In a vacuum interrupter this conductor carries current and force to the moving contact.

Datum: its lower end face, contacts closed.
- Above, it enters a 28 mm socket, 3 mm deep, whose floor is at 107 mm.
- A shield disc with a 28 mm bore, its top face at 95.8 mm, must join it gas-tight. Everything above is in high vacuum.
- A fixed plastic guide surrounds it from 33.3 to 57.8 mm: bore 28.2 mm, with one flat 13.1 mm from the axis. The stem must not turn, or the bellows twists.
- Opening moves it 11 mm down.
- A copper foil connector is clamped on the lower face by an M12 stud, which enters 28 mm and is tightened to 30 N m. Meanwhile a slotted tube holds the clamp plate under the foil, so that none of this torque reaches the guide or the bellows.
- 1250 A; 25 kA for 4 s; 3100 N of thrust.
- 4500 a year.

Gas-tight joints in high vacuum mean furnace brazing, and copper with oxygen in it would give off gas there. So the stem is oxygen-free copper, turned from bar.

The 28 mm bores set the shank at 27.94 mm, or 613 mm². Round the thread in its lower end about 490 mm² remain: 2.5 A/mm² in service and 51 A/mm² at 25 kA, which heats the copper about 60 K in 4 s. A collar of 34 mm sits between shield and socket and gives both brazed joints a shoulder.

A milled flat, 13 mm from the axis, keys the stem in its guide. It runs 75 mm up; with the contacts open the guide reaches 68.8 mm.

Brazing leaves the copper soft, so the M12 thread is 31 mm deep. 30 N m pulls with about 12.5 kN, which 28 mm of engagement spreads to some 16 MPa of shear. The lower face stays bare copper; the foil's end is silvered.

The model, in OpenSCAD:

```openscad
// Moving stem, drawn at its height in the breaker: its lower end face, the brief's datum, lies at z = 310.

$fn = 96;

PITCH = 1.75;  // M12 coarse thread, ISO 261
CORE = 10.2;  // its core hole
RUN_ON = 2;  // a blind core hole runs so many pitches past its thread
POINT = 0.3;  // a drill's point, in diameters
PLAY = 0.06;
CONTACT_Z = 434;
CONTACT_T = 4;
CONTACT_CUP_H = 16;
SHIELD_T = 0.8;
STEM_D = 28;
STEM_BOTTOM = 310;
STEM_SPIGOT = 3;
STEM_THREAD = 31;
STEM_FLAT = [13, 385];
BELLOWS_TOP = 405;
eps = 0.01;

top = CONTACT_Z - CONTACT_T - CONTACT_CUP_H + STEM_SPIGOT;
collar = BELLOWS_TOP + SHIELD_T;
radius = (STEM_D - PLAY) / 2;
flat = STEM_FLAT[0];
flat_end = STEM_FLAT[1];

// Taps down from the origin.
module blind_thread(size, depth) {
    core = CORE / 2;
    floor_depth = depth + RUN_ON * PITCH;
    rotate_extrude()
        polygon([
            [0, eps],
            [0, -floor_depth - POINT * CORE],
            [core, -floor_depth],
            [core, -depth],
            [size / 2, -depth],
            [size / 2, eps]
        ]);
}

module stem() {
    difference() {
        rotate_extrude()
            polygon([
                [0, STEM_BOTTOM],
                [radius - 0.5, STEM_BOTTOM],
                [radius, STEM_BOTTOM + 1],
                [radius, collar],
                [17, collar],
                [17, top - STEM_SPIGOT],
                [radius, top - STEM_SPIGOT],
                [radius, top - 0.5],
                [radius - 0.5, top],
                [0, top]
            ]);

        translate([0, 0, STEM_BOTTOM])
            rotate([180, 0, 0])
                blind_thread(12, STEM_THREAD);

        // the flat keeps the bellows from twisting
        translate([flat, -STEM_D, STEM_BOTTOM - eps])
            cube([STEM_D - flat, 2 * STEM_D, flat_end - STEM_BOTTOM + eps]);
    }
}

stem();
```
